We need 200 covers a year for the front of a prosthetic knee, to keep rain and knocks off its electronics. The frame has a leaf-shaped recess, 44 mm at its widest, whose sides meet 168 mm below the knee axis in a tip rounded to 4 mm radius; its floor lies 34.5 mm ahead of the axis. From 52 mm below the axis down, the floor drops back to 21 mm ahead, and a board 33 × 64 mm lies there, centred 95 mm down. Above it a half tube, 22 mm outside and 53 long, arches over the battery; its centre line is 31.8 mm ahead and its middle 29 mm down. That tube takes falls and is to be held by the cover. M2.5 threads wait on the upper floor 3 mm above the axis and on the lower floor 154 mm below it. The frame's skin is 42 mm ahead at most; stay within 5 mm of it.

The cover follows a sculpted skin and has steps behind, so I sinter it in PA12: no mould, and the inside can be any shape. Paint closes the surface.

It stands 2.5 mm proud of the frame, with a panel raised 1 mm more, and has 0.3 mm of gap all round. Above, it lies on the shallow floor. Below, a 2 mm rim reaches back to the deep floor along the board's sides as far as the solid tip, and takes a bead of sealant. But the rim starts only 63 mm below the axis, and the shallow floor ends at 52 mm: between them the 0.3 mm gap at each side opens straight into the board's pocket, and left open it would let rain in there. So once the cover is screwed down, the gap is filled with sealant from the front, from 50 mm below the axis down both sides and round the tip, since water that enters beside the rim could otherwise run in over the rim's upper end. Above the rim the gap is only about 0.5 mm deep, so there the sealant is also drawn up into a fillet against the cover's proud edge. The bead under the cover runs on round the edge of the shallow floor and meets the filled gap. Whoever opens the cover has to cut the sealant and renew it afterwards. The front wall over the board is at least 2 mm, measured from front to back.

A round trough of 22.1 mm takes the half tube, which is bonded in. The plastic over it can be thin, because the tube carries a fall. The tip is left solid below 147 mm, so the lower screw bears on a full post. Both screw heads are sunk, each over a 2 mm floor.

CAD program (FreeCAD, mm):

```python
"""Front cover."""

import math
import FreeCAD as App
import Part
from FreeCAD import Vector

BOND = 0.1
SCREW_HOLE = 2.9
SCREW_RECESS = 5.4
SCREW_FLOOR = 2
COVER_WALL, COVER_GAP = 2, 0.3
KNEE_ROWS = [(-180, 17, 18, -18, 18, -5), (-160, 22, 23, -26, 32, -8), (-135, 26, 27, -34, 40, -15), (-105, 26, 29, -40, 42, -25), (-75, 25, 30, -42, 43, -32),
             (-45, 25, 30, -42, 43, -32), (-15, 25, 30, -42, 43, -32), (8, 25, 30, -41, 43, -32), (24, 24, 30, -37, 43, -30)]
SHIELD_EDGE = [(5, 30), (12, 0), (17, -30), (21, -60), (22, -85), (21, -110), (19, -128), (13, -148), (0, -168)]
SHIELD_PROUD, SHIELD_SEAT, SHIELD_TIP_R, SHIELD_BROW_R, SHIELD_ROOM = 2.5, -34.5, 4, 3.5, (-147, -58)
PANEL_EDGE, PANEL_R, PANEL_H = [(15, -80), (11, -30)], 7, 1
POCKET_FLOOR = -21
SHIELD_SCREWS = [(0, SHIELD_SEAT, 3), (0, POCKET_FLOOR, -154)]
CELL_D, CELL_H, CELL_Z = 18.6, 53, -29  # protected 18500
PAD_T = 1.5
PAD_SQUEEZE = 0.5
CELL_Y = POCKET_FLOOR - PAD_T + PAD_SQUEEZE - CELL_D / 2
GUARD_D = 22
GUARD_WALL = 1.5
GUARD_GAP = 0.7
GUARD_Y = CELL_Y - CELL_D / 2 - GUARD_GAP - GUARD_WALL + GUARD_D / 2
Y = Vector(0, 1, 0)
Z = Vector(0, 0, 1)
THROUGH = 120


def hole(piece, at, along, d, depth):
    """The piece with a flat-bottomed hole in it."""
    return piece.cut(Part.makeCylinder(d / 2, depth, Vector(*at), along))


def even(rows, count):
    """Rows at even steps, on curves that pass through the given ones and never overshoot them."""
    steps = [math.hypot(b[0] - a[0], max(abs(v - u) for u, v in zip(a[1:5], b[1:5]))) for a, b in zip(rows, rows[1:])]
    rates = [[(v - u) / h for u, v in zip(a, b)] for a, b, h in zip(rows, rows[1:], steps)]
    slopes = [rates[0], *([2 * p * q / (p + q) if p * q > 0 else 0 for p, q in zip(a, b)] for a, b in zip(rates, rates[1:])), rates[-1]]
    out = []
    for i in range(count):
        s, k = i * sum(steps) / (count - 1), 0
        while k < len(steps) - 1 and s > steps[k]:
            s, k = s - steps[k], k + 1
        t, h = s / steps[k], steps[k]
        out.append([(1 + 2 * t) * (1 - t) ** 2 * a + t * (1 - t) ** 2 * h * p + t * t * (3 - 2 * t) * b + t * t * (t - 1) * h * q
                    for a, b, p, q in zip(rows[k], rows[k + 1], slopes[k], slopes[k + 1])])
    return out


def bezier(z, *poles):
    curve = Part.BezierCurve()
    curve.setPoles([Vector(x, y, z) for x, y in poles])
    return curve.toShape()


def knee_section(z, crease_x, half, front, back, crease_y):
    """A keeled shin, a crease at each side of it, nearly flat flanks and a full calf."""
    return Part.Wire([
        bezier(z, (-crease_x, crease_y), (0, 2 * front - crease_y), (crease_x, crease_y)),
        bezier(z, (crease_x, crease_y), (half, crease_y / 2), (half, 0)),
        bezier(z, (half, 0), (half, 0.75 * back), (0.75 * half, back), (0, back)),
        bezier(z, (0, back), (-0.75 * half, back), (-half, 0.75 * back), (-half, 0)),
        bezier(z, (-half, 0), (-half, crease_y / 2), (-crease_x, crease_y)),
    ])


def knee_skin():
    return Part.makeLoft([knee_section(*row) for row in even(KNEE_ROWS, 12)], True, False, False, 8)


def shield_side(side, y, inset):
    """One side of the leaf outline, from the brow down to the tip."""
    curve = Part.BSplineCurve()
    curve.interpolate([Vector(side * x, y, z) for x, z in SHIELD_EDGE])
    return Part.OffsetCurve(curve, -side * inset, Y)


def crossing(curve, height):
    """The parameter at which height(point) falls to zero along the curve."""
    a, b = curve.FirstParameter, curve.LastParameter
    for _ in range(60):
        middle = (a + b) / 2
        if height(curve.value(middle)) > 0:
            a = middle
        else:
            b = middle
    return (a + b) / 2


def flip(p):
    return Vector(-p.x, p.y, p.z)


def shield_block(y, inset, low=None, high=None):
    """The leaf outline of the front cover, or the part of it between two heights, extruded forward from y."""
    right, left = shield_side(1, y, inset), shield_side(-1, y, inset)
    # The centres of the corner arcs lie on this curve
    centres = shield_side(1, y, inset + SHIELD_TIP_R)
    if high is None:
        start, end = right.FirstParameter, crossing(centres, lambda p: p.x)
        tip = Vector(0, y, centres.value(end).z - SHIELD_TIP_R)
        edges = [
            Part.LineSegment(left.value(start), right.value(start)).toShape(),
            right.toShape(start, end),
            Part.Arc(right.value(end), tip, left.value(end)).toShape(),
            left.toShape(start, end),
        ]
    else:
        start = crossing(centres, lambda p: p.z - (high - SHIELD_TIP_R))
        end = crossing(right, lambda p: p.z - low)
        centre, below = centres.value(start), right.value(start)
        top = centre + Z * SHIELD_TIP_R
        middle = centre + ((below - centre) + (top - centre)).normalize() * SHIELD_TIP_R
        edges = [
            Part.LineSegment(flip(top), top).toShape(),
            Part.Arc(top, middle, below).toShape(),
            right.toShape(start, end),
            Part.LineSegment(right.value(end), left.value(end)).toShape(),
            left.toShape(start, end),
            Part.Arc(flip(below), flip(middle), flip(top)).toShape(),
        ]
    return Part.Face(Part.Wire(edges)).extrude(Y * -THROUGH)


outside = knee_skin().translated(Y * -SHIELD_PROUD)

room = shield_block(0, COVER_GAP + COVER_WALL, *SHIELD_ROOM)
room = room.common(outside.translated(Y * COVER_WALL))

corners = [Vector(x, SHIELD_SEAT - 1, z) for x, z in PANEL_EDGE + [(-x, z) for x, z in reversed(PANEL_EDGE)]]
panel = Part.Face(Part.makePolygon(corners + corners[:1])).extrude(Y * -THROUGH)
panel = panel.makeFillet(PANEL_R, [e for e in panel.Edges if e.BoundBox.YLength > THROUGH / 2])
panel = panel.common(outside.translated(Y * -PANEL_H))

cover = shield_block(POCKET_FLOOR, COVER_GAP).common(outside)
brow = max(cover.Faces, key=lambda f: f.CenterOfMass.z)
cover = cover.makeFillet(SHIELD_BROW_R, [min(brow.Edges, key=lambda e: e.CenterOfMass.y)])
cover = cover.fuse(panel).removeSplitter()
# The rim starts below the end of the shallow floor; sealant put in from the front closes the gap at each side between them
cover = cover.cut(Part.makeBox(THROUGH, THROUGH, THROUGH, Vector(-THROUGH / 2, SHIELD_SEAT, SHIELD_ROOM[1] - SHIELD_TIP_R - 1)))
cover = cover.cut(room)
cover = hole(cover, (0, GUARD_Y, CELL_Z - CELL_H / 2 - COVER_GAP), Z, GUARD_D + BOND, CELL_H + 2 * COVER_GAP)
for x, y, z in SHIELD_SCREWS:
    cover = hole(cover, (x, y, z), -Y, SCREW_HOLE, SCREW_FLOOR)
    cover = hole(cover, (x, y - SCREW_FLOOR, z), -Y, SCREW_RECESS, THROUGH)

result = cover.removeSplitter()
Part.show(result)
```
